- One of two shafts that push and carry a vacuum gate over a 50 mm stroke. 800 a year.
- Distances are from the gate-end tip, with the shaft fully forward; opening draws it 50 mm back through the collar and the bush. The tip pushes on a wall in the gate with up to 845 N. The gate's ledge lies 3.5 mm below the axis, in a recess 24 mm wide, and is held by an M5 screw at 7 mm.
- That screw's nut is 11 x 8 x 3 mm with a 6.6 mm barrel 2.3 mm long, and must not turn.
- A collar of 28 mm bore starts at 98.5 mm; keep 1 mm clear of it. A bellows of 27 mm bore follows.
- A ring of 24 mm bore, welded on, seats at 143.5 mm.
- Bronze bush, 24 mm bore, at 200 to 236 mm, with a 24 x 2.5 mm O-ring as rod seal in a groove at 229 to 232.3 mm. Piston socket, 24 mm bore, at 238 to 243 mm, with an M8 screw reaching 12.5 mm in.
- Sideways load 500 N, 29 mm ahead of the tip, square to the ledge and pushing the gate away from the shaft.
- Vacuum and 150 °C at the front; no trapped gas.

Sideways load sets the diameters. At the bush, 500 N x 229 mm over a 23.95 mm rod gives 85 MPa. Ahead of the ring I use 25 mm, which leaves 1.5 mm in the collar and makes the shoulder on which the ring seats.

I turn it from 316L on a centre, 243 mm long, mill the gate end and grind the running surfaces. The rear end tapers over 2 mm to spare the rod seal, and has M8 thread 16 mm deep.

The tip necks to 16 mm. A flat 3.5 mm below the axis rests on the ledge, and an 8.2 mm cross groove on top keeps the nut from turning. A 2 mm slit from the tip vents the screw hole.

The screw hole is the weak spot: 500 N x 36 mm over about 105 mm³ is 171 MPa, close to annealed 316L's proof stress. It needs a load test.

CAD program (CadQuery, mm):

```python
"""Shaft."""

import cadquery as cq

flange_t = 16
edge_break = 0.5
barrier_t = 5
bellows_shut = 24
lip_t = 0.3
chill_w = 2.2
dish = 1
reach, shaft_d, neck_d, neck_length, shoulder = 100, 25, 16, 17.5, 22
screw_at, screw_clear, vent_w, flat_z = 7, 5.5, 2, 6
nut_groove = 8.2
barrel_seat_d = 6.8
barrel_seat_depth = 2.5
lap_l, lap_z, lap_r = 17, -3.5, 1  # the flat that the gate is screwed to
rod_d, guide_play, rod_screw, rod_thread, rod_drill, centre_d = 24, 0.05, 8, 16, 20, 8.6
lead, lead_rise = 2, 0.7  # lead-in for seals
chamber_l = 79
bush_l = 22
bush_head_t = 14
socket_depth = 6
buffer_t = 2
buffer_sunk = 1
housing_y = flange_t + barrier_t
collar_l = flange_t + chill_w + lip_t
ring_y = collar_l + bellows_shut
bush_y = housing_y + chamber_l
piston_y = bush_y + bush_l + bush_head_t + buffer_t - buffer_sunk
shaft_l = reach + piston_y + socket_depth
tap_drill = {3: 2.5, 4: 3.3, 5: 4.2, 6: 5, 8: 6.8}

ring_seat, rod = reach + ring_y + dish, rod_d - guide_play
shaft_front = [(neck_d - 2 * edge_break, 0), (neck_d, edge_break), (neck_d, neck_length), (shaft_d, shoulder), (shaft_d, ring_seat)]
shaft_rear = [(rod, ring_seat), (rod, shaft_l - lead), (rod - 2 * lead_rise, shaft_l)]
profile = [(0, 0), *shaft_front, *shaft_rear, (0, shaft_l)]

rear = cq.Workplane("ZX", origin=(0, shaft_l, 0))
shaft = (
    cq.Workplane("XY")
    .polyline([(d / 2, y) for d, y in profile])
    .close()
    .revolve(360, (0, 0, 0), (0, 1, 0))
    .copyWorkplane(rear)
    .pushPoints([(0, 0)])
    .cskHole(rod_screw, centre_d, 60, depth=rod_thread)
    .copyWorkplane(rear)
    .pushPoints([(0, 0)])
    .hole(tap_drill[rod_screw], rod_drill)
)

lap = (
    cq.Workplane("YZ", origin=(0, 0, lap_z - neck_d / 2))
    .rect(2 * lap_l, neck_d)
    .extrude(neck_d, both=True)
    .edges("|X")
    .fillet(lap_r)
)
groove = (
    cq.Workplane("YZ", origin=(0, screw_at, flat_z + neck_d / 2))
    .rect(nut_groove, neck_d)
    .extrude(neck_d, both=True)
)
vent = cq.Workplane("XY").box(vent_w, 2 * screw_at, neck_d, centered=(True, True, False))  # vents the screw hole

result = (
    shaft.cut(lap)
    .cut(groove)
    .cut(vent)
    .copyWorkplane(cq.Workplane("XY", origin=(0, 0, flat_z)))
    .pushPoints([(0, screw_at)])
    .cboreHole(screw_clear, barrel_seat_d, barrel_seat_depth)
)
```
